This frame carries a 70 g quadcopter and guards its four 52.2 mm propellers in 3 m/s crashes; 20,000 are needed a year. From the centre, motors stand at (±30.05, ±30.05) mm, each on three M1.4 screws on a 6.6 mm circle with blades 7.8 to 13 mm above its foot, while rubber board mounts (2.6 mm bore, 3.8 mm high) sit 18.0 mm out on both centre lines, under canopy feet with 3 mm sockets, 0.5 mm deep, and 1.4 x 4 mm screws. Battery packs 12 to 13 mm thick, 17.5 mm wide and up to 68 mm long slide in underneath from the rear, pressed with 19 N by a rubber pad on a 6 x 2.2 mm stud; motor plugs rise at (±4.2, ±12.7), a USB grip, 8.5 mm fore and aft, rises 12.2 mm behind the centre, and the tail takes a 25 x 0.8 mm light strip.

The frame must take knocks, stay light and hold many neighbours in line, so it is one polypropylene moulding drawn straight, without slides. Each ring has a 53.1 mm bore, 0.5 mm clear of the blade tips, and a wall of 0.9 to 1 mm, which thins to 0.6 mm at the flared lip. Eight 1.8 mm struts rise from each 1.6 mm motor seat to the ring.

The pack rests on two hoops 1.2 mm thick. The deck that holds the rubber pad lies within the gap between them, so the tool reaches hoops from above and deck from below. The gap's faces lean 3 degrees for the shut-off. The side rails dip beside the motor plugs. The rear hoop all but touches the USB grip: its rear face leans back as it rises and leaves only 0.03 mm, less than a moulding can hold. Before the tool is cut, the hoop's lower rear edge must move 0.2 mm forward, from 7.8 to 7.6 mm behind the centre, which leaves 0.2 mm.

Four tapered posts, 2.8 mm at the seat, grip the rubber mounts and stand 0.5 mm into the canopy's sockets. Their 1.1 mm pilot holes take thread-forming screws. Round pads on the struts and forks give the ejector pins a place to push.

The part in FreeCAD (millimetres):

```python
"""Frame."""

import math
import FreeCAD as App
import Part
from FreeCAD import Vector

WHEELBASE = 85
ARM = WHEELBASE / 2 / math.sqrt(2)
DRAFT, SHUT_OFF = 1, 3  # lean of moulded walls, and of the faces where cavity and core close on each other
ROTORS = {"rear right": (ARM, ARM, 1, 251), "front right": (-ARM, ARM, -1, 69),
          "rear left": (ARM, -ARM, -1, 173), "front left": (-ARM, -ARM, 1, 184)}
AXES = [(x, y) for x, y, _, _ in ROTORS.values()]
RING_BOTTOM, RING_TOP = 16, 22.3
RING_BORE, RING_WALL = 26.55, 0.9
FLARE_Z, LIP_R, LIP_LAND = 20.4, 27.75, 0.6
SEAT_Z, SEAT_T, SEAT_R = 10, 1.6, 6.5
STRUT_W, STRUT_H, STRUT_EDGE = 1.8, 1.8, 0.5
STRUT_END, STRUT_RING_Z = RING_BORE + 0.35, 16.4
STRUT_RISE = [(SEAT_R, 0), (11, 0.15), (15, 0.37), (20, 0.65), (STRUT_END, 1)]  # radius, share of the climb
PETAL_AT, PETAL_R, CROTCH_R = 14.2, 8.8, 1.2
STRUT_BLEND, STRUT_BLEND_INSET = 1.5, 0.35
PIP_D, PIP_AT, PIP_Z = 2, 25.8, 18.3
FORK_PIP_D, FORK_PIP_AT, FORK_PIP_Z = 1.8, 10.4, 11.45
SEAT_VENT_D, SEAT_VENT_AT = 1.3, 7.4
CLIP_HOLE_D = 3.4
BRIDGE_AT, BRIDGE_R, BRIDGE_T, BRIDGE_BOTTOM, BRIDGE_ARC = 43.4, 14, 1.6, 18, 84
TIE_AT, TIE_T, TIE_BOTTOM, TIE_BLEND = 27, 1.1, 20, 1.3
BUMPER_AT, BUMPER_W, BUMPER_T, BUMPER_TOP, BUMPER_R = 34.8, 4.4, 1.4, 26.9, 1.6
LUG_X, LUG_W, LUG_TIP, LUG_ROOT, LUG_WALL, LUG_DRAFT, LUG_SLOT_DRAFT = 51.9, 3.1, 10.3, 20.8, 0.75, 0.6, 3
BOARD_PATTERN = 25.5  # whoop standard
POST_AT = BOARD_PATTERN / math.sqrt(2)
POST_D, POST_SEAT_Z, POST_PAD_D, POST_PAD_T = 2.8, 20.2, 4.8, 1
PILOT_D, PILOT_DEEP, PILOT_LEAD_IN = 1.1, 3.7, 0.2  # for 1.4 thread-forming screws
SPIGOT_H = 0.5
POST_DISH_R = (3.1, 4.3)
RIB_SLOPE_FROM = 21.5
BAY_W, BAY_H, BAY_R, BAY_LEAN = 17.7, 13.2, 0.5, 0.6
CRADLE_T, SIDE_T, HOOP_RAMP = 1.2, 1, (0.8, 0.4)  # the side walls leave 0.3 to each motor plug on its straight way in
FRONT_HOOP = (-10.3, -7.8)
REAR_HOOP = (4.9, 7.8)  # leaves only 0.03 to a micro-B plug's grip, 10.6 x 8.5; with 7.6 for 7.8 it leaves 0.2
RAIL_END, RAIL_NECK, RAIL_RISE, PAD_ARC = 13, 11.2, 18.2, 9
ARCH_Z, RAIL_TOP, RAIL_DIP = 10.3, 12.8, (7, 9.8)  # the rails dip to give room round the motor plugs
DECK_Z, DECK_T, DECK_SPAN = 17, 1.6, 18  # a bridge over the pack, between the hoops
DECK_TOP, ROOF_Z = DECK_Z + DECK_T, CRADLE_T + BAY_H
KEEL_RAMP = (4, 1.5)
STOP_Z, STOP_Y, STOP_T = 11.5, (1.1, 3.3), 1.8  # hangs under the right front ring; a pack of 60 to 68 that lies against it balances the aircraft within 2 mm
STUD = (6, 2.2)
MOTOR_PCD = 6.6
MOTOR_THREAD = 1.4
BOARD_T = 1
GROMMET_FLANGE = 1.4
GROMMET_H = BOARD_T + 2 * GROMMET_FLANGE
FOOT_Z = POST_SEAT_Z + GROMMET_H
LEAD_IN = 0.3
ORIGIN, UP = Vector(0, 0, 0), Vector(0, 0, 1)


def slope(height, angle=DRAFT):
    return height * math.tan(math.radians(angle))


def polar(r, angle):
    return r * math.cos(math.radians(angle)), r * math.sin(math.radians(angle))


def xz(points, y=0):
    return [Vector(x, y, z) for x, z in points]


def yz(points, x=0):
    return [Vector(x, y, z) for y, z in points]


def outline(points, rounded=(), radius=0):
    """A face from corner points; the corners whose numbers are in rounded get the radius."""
    corners = []
    for i, p in enumerate(points):
        if i in rounded:
            a = (points[i - 1] - p).normalize()
            b = (points[(i + 1) % len(points)] - p).normalize()
            half = a.getAngle(b) / 2
            reach = radius / math.tan(half)
            middle = p + (a + b).normalize() * (radius / math.sin(half) - radius)
            corners.append((p + a * reach, middle, p + b * reach))
        else:
            corners.append((p, p, p))
    edges = []
    for i, (start, middle, end) in enumerate(corners):
        edges.append(Part.LineSegment(corners[i - 1][2], start).toShape())
        if i in rounded:
            edges.append(Part.Arc(start, middle, end).toShape())
    return Part.Face(Part.Wire(edges))


def slot(length, width):
    """A face with round ends, along x."""
    half, r = (length - width) / 2, width / 2
    curves = [Part.Arc(Vector(half, -r, 0), Vector(half + r, 0, 0), Vector(half, r, 0)),
              Part.LineSegment(Vector(half, r, 0), Vector(-half, r, 0)),
              Part.Arc(Vector(-half, r, 0), Vector(-half - r, 0, 0), Vector(-half, -r, 0)),
              Part.LineSegment(Vector(-half, -r, 0), Vector(half, -r, 0))]
    return Part.Face(Part.Wire([curve.toShape() for curve in curves]))


def extrude_both(face, way):
    return face.translated(way * -1).extrude(way * 2)


def extrude_down(plan, depth, angle):
    """A convex plan at the top of the rings, extruded downward to a smaller one."""
    top = [Vector(x, y, RING_TOP) for x, y in plan]
    low = []
    for i, p in enumerate(top):
        a = (top[i - 1] - p).normalize()
        b = (top[(i + 1) % len(top)] - p).normalize()
        low.append(p + (a + b) * (slope(depth, angle) / math.sin(a.getAngle(b))) - Vector(0, 0, depth))
    return Part.makeLoft([Part.makePolygon(top + top[:1]), Part.makePolygon(low + low[:1])], True, True)


def strut_curve(seat_z, ring_z):
    """Top or underside of the motor seat and its struts, from the axis into the ring's wall."""
    rise = Part.BSplineCurve()
    rise.interpolate(xz([(r, seat_z + part * (ring_z - seat_z)) for r, part in STRUT_RISE]),
                     InitialTangent=Vector(1, 0, 0), FinalTangent=xz([polar(1, 20)])[0])
    return [Part.LineSegment(Vector(0, 0, seat_z), Vector(SEAT_R, 0, seat_z)).toShape(), rise.toShape()]


def ring_blank():
    return Part.makeCone(RING_BORE + RING_WALL, LIP_R, RING_TOP - RING_BOTTOM, Vector(0, 0, RING_BOTTOM))


def ring_bore():
    low = Vector(RING_BORE, 0, RING_BOTTOM)
    flare = Vector(RING_BORE + slope(FLARE_Z - RING_BOTTOM), 0, FLARE_Z)
    lip = Vector(LIP_R - LIP_LAND, 0, RING_TOP)
    # the flare is an arc that starts along the wall
    chord = lip - flare
    wall_angle, chord_angle = 90 - DRAFT, math.degrees(math.atan2(chord.z, chord.x))
    half_chord = chord.Length / 2 / math.cos(math.radians((wall_angle - chord_angle) / 2))
    middle = flare + xz([polar(half_chord, (wall_angle + chord_angle) / 2)])[0]
    edges = [Part.LineSegment(low, flare).toShape(),
             Part.Arc(flare, middle, lip).toShape(),
             Part.LineSegment(lip, Vector(0, 0, RING_TOP)).toShape(),
             Part.LineSegment(Vector(0, 0, RING_TOP), Vector(0, 0, RING_BOTTOM)).toShape(),
             Part.LineSegment(Vector(0, 0, RING_BOTTOM), low).toShape()]
    return Part.Face(Part.Wire(edges)).revolve(ORIGIN, UP, 360)


def strut_band(inset=0.0):
    """The dish that seat and struts are cut from."""
    low, high = SEAT_Z - SEAT_T + inset, SEAT_Z - inset
    under = strut_curve(low, STRUT_RING_Z + inset)
    over = strut_curve(high, STRUT_RING_Z + STRUT_H - inset)
    end = Part.LineSegment(Vector(STRUT_END, 0, STRUT_RING_Z + inset), Vector(STRUT_END, 0, STRUT_RING_Z + STRUT_H - inset)).toShape()
    axis = Part.LineSegment(Vector(0, 0, high), Vector(0, 0, low)).toShape()
    band = Part.Face(Part.Wire(under + [end] + over[::-1] + [axis])).revolve(ORIGIN, UP, 360)
    return band.rotated(ORIGIN, UP, 45)  # the seam lies in an opening between the struts


def strut_windows(grow=0.0):
    """The eight openings between the struts, as solids."""
    crotch = (PETAL_R + STRUT_W - grow) * math.sqrt(2)
    fork = outline([Vector(crotch, 0, 0), Vector(crotch + 16, -16, 0), Vector(crotch + 16, 16, 0)], [0], CROTCH_R)
    width = 2 * (PETAL_R + grow)
    petal = slot(30 + width, width).translated(Vector(PETAL_AT + 15, 0, 0))
    windows = []
    for turn in range(0, 360, 90):
        windows.append(petal.rotated(ORIGIN, UP, turn + 45).extrude(Vector(0, 0, RING_TOP)))
        windows.append(fork.rotated(ORIGIN, UP, turn).extrude(Vector(0, 0, RING_TOP)))
    return windows


def strut_blends():
    """Webs that blend the end of each strut into the ring."""
    windows = [Part.makeCylinder(RING_BORE - 2.5 * STRUT_BLEND, RING_TOP)]
    for window in strut_windows(0.05):
        window = window.common(Part.makeCylinder(RING_BORE + 0.15, RING_TOP))
        corners = []
        for edge in window.Edges:
            centre = edge.CenterOfMass
            upright = abs(centre.z - RING_TOP / 2) < 0.01
            if upright and math.hypot(centre.x, centre.y) > RING_BORE and abs(centre.y) > 0.01:
                corners.append(edge)
        windows.append(window.makeFillet(STRUT_BLEND, corners))
    return strut_band(STRUT_BLEND_INSET).cut(windows)


def radial(edge):
    start = edge.valueAt(edge.FirstParameter)
    middle = edge.valueAt((edge.FirstParameter + edge.LastParameter) / 2)
    return abs(math.hypot(middle.x, middle.y) - math.hypot(start.x, start.y)) > 0.01


def spider():
    """Motor seat with four forks and eight struts that rise to the ring."""
    strut_off = PETAL_R + STRUT_W / 2
    part = strut_band().cut(strut_windows())
    part = part.makeFillet(STRUT_EDGE, [edge for edge in part.Edges if radial(edge)])
    part = part.fuse(strut_blends())
    # round pads where the ejector pins bear
    pips = []
    holes = [Part.makeCylinder(CLIP_HOLE_D / 2, RING_TOP)]
    for turn in range(0, 360, 90):
        for off in (strut_off, -strut_off):
            at = Vector(math.sqrt(PIP_AT ** 2 - strut_off ** 2), off, RING_BOTTOM + 0.2)
            pip = Part.makeCylinder(PIP_D / 2, PIP_Z - RING_BOTTOM - 0.2, at)
            pips.append(pip.rotated(ORIGIN, UP, turn + 45))
        pips.append(Part.makeCylinder(FORK_PIP_D / 2, 1, Vector(*polar(FORK_PIP_AT, turn), FORK_PIP_Z - 1)))
        holes.append(Part.makeCylinder(SEAT_VENT_D / 2, RING_TOP, Vector(*polar(SEAT_VENT_AT, turn), 0)))
    return part.multiFuse(pips).cut(holes)


def motor_turn(x, y):
    """Each motor's leads point to the middle of the frame."""
    return math.degrees(math.atan2(-y, -x))


MOTOR_HOLES = [polar(MOTOR_PCD / 2, 60 + 120 * k) for k in range(3)]


def wall_section(at, thick, bottom=RING_BOTTOM):
    """Corners of an upright wall that narrows downward, as (across, z)."""
    lean = slope(RING_TOP - bottom)
    return [(at - thick / 2 + lean, bottom), (at + thick / 2 - lean, bottom), (at + thick / 2, RING_TOP), (at - thick / 2, RING_TOP)]


def post_dish():
    """Room for the board's ear and grommet round one post."""
    return Part.makeCone(*POST_DISH_R, RING_TOP - POST_SEAT_Z, Vector(POST_AT, 0, POST_SEAT_Z))


def rib_slope(width):
    """The rib falls from the tie to the post."""
    side = [(POST_AT, POST_SEAT_Z), (RIB_SLOPE_FROM, POST_SEAT_Z), (TIE_AT - TIE_T, RING_TOP), (POST_AT, RING_TOP)]
    return outline(xz(side, width / 2)).extrude(Vector(0, -width, 0))


def ring_link(keel):
    """What lies between two rings, along +x: board post, its three ribs, the tie and the outer bridge."""
    bottom = ROOF_Z if keel else RING_BOTTOM  # front and rear ribs are the roof of the battery bay
    toward_ring = math.degrees(math.atan2(ARM, ARM - POST_AT))
    centre = Vector(BRIDGE_AT + BRIDGE_R, 0, 0)
    bridge = outline(xz(wall_section(BRIDGE_AT - BRIDGE_T / 2, BRIDGE_T, BRIDGE_BOTTOM)))
    bridge = bridge.rotated(centre, UP, -BRIDGE_ARC / 2).revolve(centre, UP, BRIDGE_ARC)
    tie = extrude_both(outline(xz(wall_section(TIE_AT, TIE_T, TIE_BOTTOM))), Vector(0, 4, 0))
    # the tie blends into both rings
    blend = Part.makeBox(TIE_T / 2 + TIE_BLEND, 6, RING_TOP - TIE_BOTTOM, Vector(TIE_AT, -3, TIE_BOTTOM))
    near, half = TIE_AT + TIE_T / 2 + 0.05, ARM - RING_BORE - RING_WALL
    room = [Vector(near, -half, TIE_BOTTOM), Vector(near, half, TIE_BOTTOM), Vector(near + 6, half, TIE_BOTTOM), Vector(near + 6, -half, TIE_BOTTOM)]
    room = outline(room, [0, 1], TIE_BLEND).extrude(Vector(0, 0, RING_TOP - TIE_BOTTOM))
    tie = tie.fuse(blend).cut(room)
    rib = outline(yz(wall_section(0, TIE_T, bottom if keel else BRIDGE_BOTTOM), POST_AT)).extrude(Vector(TIE_AT - POST_AT, 0, 0))
    if keel:
        ramp = [(TIE_AT - KEEL_RAMP[0], bottom), (TIE_AT, bottom), (TIE_AT, bottom + KEEL_RAMP[1])]
        rib = rib.cut(extrude_both(outline(xz(ramp)), Vector(0, TIE_T, 0)))
    walls = [tie, rib]
    for side in (1, -1):
        wall = outline(yz(wall_section(0, TIE_T))).extrude(Vector(6, 0, 0))
        walls.append(wall.rotated(ORIGIN, UP, side * toward_ring).translated(Vector(POST_AT, 0, 0)))
    link = bridge.multiFuse(walls).cut(post_dish()).cut(rib_slope(2 * TIE_T))

    pad = Part.makeCylinder(POST_PAD_D / 2, POST_PAD_T, Vector(POST_AT, 0, POST_SEAT_Z - POST_PAD_T))
    stem = Part.makeCone(POST_D / 2 - slope(POST_SEAT_Z - bottom, 3), POST_D / 2, POST_SEAT_Z - bottom, Vector(POST_AT, 0, bottom))
    peg = Part.makeCone(POST_D / 2, POST_D / 2 - slope(GROMMET_H + SPIGOT_H, 0.6), GROMMET_H + SPIGOT_H, Vector(POST_AT, 0, POST_SEAT_Z))
    peg = peg.makeChamfer(PILOT_LEAD_IN, [edge for edge in peg.Edges if edge.CenterOfMass.z > FOOT_Z + SPIGOT_H - 0.01])
    pilot = Part.makeCylinder(PILOT_D / 2, PILOT_DEEP, Vector(POST_AT, 0, FOOT_Z + SPIGOT_H - PILOT_DEEP))
    return link.multiFuse([pad, stem, peg]).cut(pilot)


def lug_slot(side):
    """The slot that takes one end of a light strip."""
    a, b = LUG_X + LUG_WALL, LUG_X + LUG_WALL + LUG_W - 2 * LUG_WALL
    plan = [(a, side * (LUG_TIP - 1.5)), (b, side * (LUG_TIP - 1.5)), (b, side * (LUG_TIP + 5.6)), (a, side * (LUG_TIP + 3.3))]
    return extrude_down(plan, RING_TOP - RING_BOTTOM - LUG_WALL, LUG_SLOT_DRAFT)


def bay_section(top, outside=False):
    """The battery bay across the aircraft, or the outside of the cradle round it."""
    half, floor, radius = (BAY_W / 2 + SIDE_T, 0, BAY_R + SIDE_T) if outside else (BAY_W / 2, CRADLE_T, BAY_R)
    wide = half + slope(top - floor, BAY_LEAN)
    return outline(yz([(-half, floor), (half, floor), (wide, top), (-wide, top)]), [0, 1], radius)


def gap_edges(z):
    """Front and rear edge of the gap between the hoops, which narrows upward, as (x, z). The deck is twice as long as the rear one's x."""
    return (FRONT_HOOP[1] + slope(z, SHUT_OFF), z), (REAR_HOOP[0] - slope(z, SHUT_OFF), z)


def hoop_gap(top):
    """The room between the hoops and under the deck, from the side."""
    (front, rear), (x, z) = gap_edges(RAIL_TOP), gap_edges(top)[1]
    return outline(xz([*gap_edges(0), (x, z), (-x, z), (-rear[0], RAIL_TOP), front]))


def rail_line():
    """Upper edge of the cradle's side wall, front to rear."""
    rear = [gap_edges(DECK_TOP)[1], gap_edges(RAIL_TOP)[1], (RAIL_DIP[0], RAIL_TOP), (RAIL_DIP[1], RAIL_RISE), (RAIL_END, RAIL_RISE)]
    return [(-x, z) for x, z in rear[::-1]] + rear


def cradle():
    """Two hoops under the board, joined on each side by an arched rail; the deck stands on the rails."""
    along, across = Vector(RAIL_END, 0, 0), Vector(0, BAY_W, 0)
    low = DECK_SPAN / 2 + slope(DECK_Z, BAY_LEAN)
    under_deck = extrude_both(outline(yz([(-low, 0), (low, 0), (DECK_SPAN / 2, DECK_Z), (-DECK_SPAN / 2, DECK_Z)])), along)
    under_deck = under_deck.common(extrude_both(hoop_gap(DECK_Z), across))
    bay = extrude_both(bay_section(RING_TOP), along).cut(extrude_both(hoop_gap(DECK_TOP), across))

    side = [(FRONT_HOOP[0], 0), (FRONT_HOOP[1], 0), *gap_edges(ARCH_Z), (REAR_HOOP[0], 0), (REAR_HOOP[1], 0),
            (RAIL_NECK, RING_BOTTOM), *rail_line()[::-1], (-RAIL_NECK, RING_BOTTOM)]
    part = extrude_both(bay_section(DECK_TOP, outside=True), along)
    part = part.common(extrude_both(outline(xz(side), [2, 3], 1.2), across))
    part = part.cut(bay).cut(under_deck)
    part = part.cut([Part.makeCone(STRUT_END + slope(RAIL_RISE), STRUT_END, RAIL_RISE, Vector(x, y, 0)) for x, y in AXES])
    # lead-in on the rear edge of each hoop
    for _, x in (FRONT_HOOP, REAR_HOOP):
        long, high = HOOP_RAMP
        ramp = [(x - long, CRADLE_T), (x + long / 2, CRADLE_T - 1.5 * high), (x + long / 2, CRADLE_T)]
        part = part.cut(extrude_both(outline(xz(ramp)), Vector(0, BAY_W / 2 - BAY_R, 0)))
    stud = slot(*STUD).rotated(ORIGIN, UP, 90).translated(Vector(0, 0, DECK_Z))
    mouth = slot(STUD[0] + 2 * LEAD_IN, STUD[1] + 2 * LEAD_IN).rotated(ORIGIN, UP, 90).translated(Vector(0, 0, DECK_Z))
    lead_in = Part.makeLoft([mouth.OuterWire, stud.translated(Vector(0, 0, LEAD_IN)).OuterWire], True, True)
    return part.cut(stud.extrude(Vector(0, 0, DECK_T))).cut(lead_in)


def bumper():
    """The rounded tab ahead of the lens."""
    front = [(-BUMPER_W / 2, RING_TOP), (BUMPER_W / 2, RING_TOP), (BUMPER_R + 0.1, BUMPER_TOP), (-BUMPER_R - 0.1, BUMPER_TOP)]
    tab = extrude_both(outline(yz(front, -BUMPER_AT), [2, 3], BUMPER_R), Vector(BUMPER_T / 2, 0, 0))
    edges = [edge for edge in tab.Edges
             if abs(edge.CenterOfMass.x + BUMPER_AT) > BUMPER_T / 2 - 0.01 and edge.CenterOfMass.z > RING_TOP + 0.1]
    return tab.makeFillet(BUMPER_T / 3, edges)


def pack_stop():
    """The wall between the front rings, which carries the bumper and runs down as the pack's stop."""
    stop = extrude_both(outline(xz(wall_section(-BUMPER_AT, STOP_T, STOP_Z))), Vector(0, BUMPER_W, 0))
    root = STOP_Y[1] + slope(RING_BOTTOM - STOP_Z)
    right = [(root, RING_BOTTOM), (BUMPER_W, RING_BOTTOM), (BUMPER_W, RING_TOP)]
    front = [*[(y, STOP_Z) for y in STOP_Y], *right, *[(-y, z) for y, z in right[::-1]]]
    return stop.common(extrude_both(outline(yz(front, -BUMPER_AT), [0, 1], STOP_T / 3), Vector(STOP_T, 0, 0)))


def make_frame():
    frame = cradle()
    for turn in range(0, 360, 90):
        frame = frame.fuse(ring_link(turn % 180 == 0).rotated(ORIGIN, UP, turn))
    # pads on the rings, where the cradle hangs
    for x, y in AXES:
        pad = outline(xz([(RING_BORE + 0.2, RING_BOTTOM), (LIP_R + 0.12, RING_BOTTOM), (LIP_R + 0.03, RING_TOP), (RING_BORE + 0.2, RING_TOP)]))
        middle = motor_turn(x, y) + 3 * math.copysign(1, x * y)
        pad = pad.rotated(ORIGIN, UP, middle - PAD_ARC / 2).translated(Vector(x, y, 0))
        frame = frame.fuse(pad.revolve(Vector(x, y, 0), UP, PAD_ARC))
    frame = frame.fuse(bumper()).fuse(pack_stop())
    # forks for a light strip
    for side in (1, -1):
        plan = [(LUG_X, side * LUG_TIP), (LUG_X + LUG_W, side * LUG_TIP), (LUG_X + LUG_W, side * LUG_ROOT), (LUG_X, side * LUG_ROOT)]
        frame = frame.fuse(extrude_down(plan, RING_TOP - RING_BOTTOM, LUG_DRAFT))
        frame = frame.cut(lug_slot(side))
    places = [Vector(x, y, 0) for x, y in AXES]
    blank, bore, seat = ring_blank(), ring_bore(), spider()
    frame = frame.multiFuse([blank.translated(place) for place in places])
    frame = frame.cut([bore.translated(place) for place in places])
    frame = frame.multiFuse([seat.translated(place) for place in places])
    holes = []
    for x, y in AXES:
        for hole_x, hole_y in MOTOR_HOLES:
            hole = Part.makeCylinder(MOTOR_THREAD / 2 + 0.1, 2 * SEAT_T + 1, Vector(hole_x, hole_y, -SEAT_T - 0.5))
            holes.append(hole.rotated(ORIGIN, UP, motor_turn(x, y)).translated(Vector(x, y, SEAT_Z)))
    return frame.cut(holes).removeSplitter()


result = make_frame()
Part.show(result)
```
